Three rollers guide a small carriage along a deck, two above it and one below. Design one axle that serves all three places; 15 a year.

The carriage has a front plate and a rear plate. Measure backward from the front plate's rear face.
- The rear plate's front face is at 16 mm. Both plates have 3.2 mm holes for the upper axles. For the lower one the rear plate has an upright slot, 3.2 mm wide and 4.8 mm high, in which the axle is set up until its roller just touches the deck.
- Upper axles join the two plates and hold them parallel.
- The lower axle is held by the rear plate alone. Its front end, at 0, must keep its roller on.
- Rollers: 6.0 mm bore, 8.6 mm long over tread and hub, with the hub toward the rear plate. The tread's middle runs at 10.2 mm on the upper axles and at 3.2 mm on the lower one.
- Each roller needs a few tenths of end float and must turn freely without oil.
- Load: 20 N at the tread, at up to 110 mm/s along the deck.

The two tread positions are 7 mm apart, and that is the key to using one part. The axle is 16 mm long: a 9 mm journal and a 7 mm body. With the journal at the rear plate it suits an upper roller; turned end for end, it suits the lower one. In both places the roller has 9 - 8.6 = 0.4 mm of end float.

The journal is 5.9 mm in diameter, 0.1 mm under the bore, to turn freely when dry. The body is 9 mm, so its shoulder stops the roller and its end face sits broadly on a plate. That matters for the lower axle, which stands out from one plate.

An M3 thread runs right through, so either end takes a screw, and on the lower axle the front screw holds a washer that keeps the roller on.

At the shoulder 20 N acts 5.8 mm away. Through the bored journal that is about 6 MPa. The axle is turned from 303 stainless bar, which cuts freely and doesn't rust, and faced to length to keep the plates parallel.

The part in CadQuery (millimetres):

```python
"""Roller axle, with the journal's free end at z = 0. The two track places are measured from 42 mm ahead of the front plate's rear face."""

import cadquery as cq

LEAD_IN = 0.3
RUN = 0.05                                          # play of a pin in its reamed hole
UPPER_TRACK_Y, LOWER_TRACK_Y = 52.2, 45.2
AXLE_D, AXLE_BODY_D, AXLE_L = 6, 9, 16
AXLE_JOURNAL_L = AXLE_L - (UPPER_TRACK_Y - LOWER_TRACK_Y)

axle = (
    cq.Workplane("XY")
    .circle(AXLE_D / 2 - RUN)
    .extrude(AXLE_JOURNAL_L)
    .faces(">Z")
    .workplane()
    .circle(AXLE_BODY_D / 2)
    .extrude(AXLE_L - AXLE_JOURNAL_L)
    .faces("<Z or >Z")
    .edges()
    .chamfer(LEAD_IN)
    .faces(">Z")
    .workplane()
    .hole(3)
)

result = axle
```
